This pin joins a rover's rear wheel arm to its main leg. The arm is two plates, each 6 thick, on either side of the 18 thick leg, 30 over all; the holes through all three are reamed to 12.02. A lock 72 below the pin keeps the arm from turning. The wheel stands 175 behind the pin and pushes up with 250 N at worst, so the lock pulls with 250 × 175 / 72 = 608 N and the pin sees about 660 N across its axis. At each end an M6 screw with a 3 mm washer, 12 long under its head, must hold the washer against the plate's outer face. Dusty surroundings; four pieces a year.

Shear is small, so fit and end fixing decide the pin. It is turned from C45 steel to 11.99, which leaves 0.03 of play in the reamed holes, with a 0.5 chamfer at each end to enter three pieces in line.

At 29.8 long it ends 0.1 below each plate face. The washers therefore bear on the plates, and the pin can't wander.

One M6 thread runs right through and serves both screws; each uses 9 mm of it, so they don't meet. What remains is a tube of 12 over 6, or 85 mm². In double shear 660 N makes 660 / 170 = 4 MPa, and the pressure on each 6 mm plate is 330 / 72 = 4.6 MPa. The steel is blackened against rust.

CAD program (CadQuery, mm):

```python
"""Bogie pin."""

import cadquery as cq

LEAD = 0.5  # lead-in chamfer
PLATE, PLATE_GAP, PLATE_IN = 6, 18, 212  # the lattice plates, and where the inner one begins
PLATE_OUT = PLATE_IN + 2 * PLATE + PLATE_GAP
BOGIE_PIN = 12

pin = (
    cq.Workplane("XY")
    .circle(BOGIE_PIN / 2 - 0.005)
    .extrude(PLATE_OUT - PLATE_IN - 0.2)
    .edges("%CIRCLE")
    .chamfer(LEAD)
    .faces(">Z")
    .workplane()
    .hole(6)
)

result = pin
```
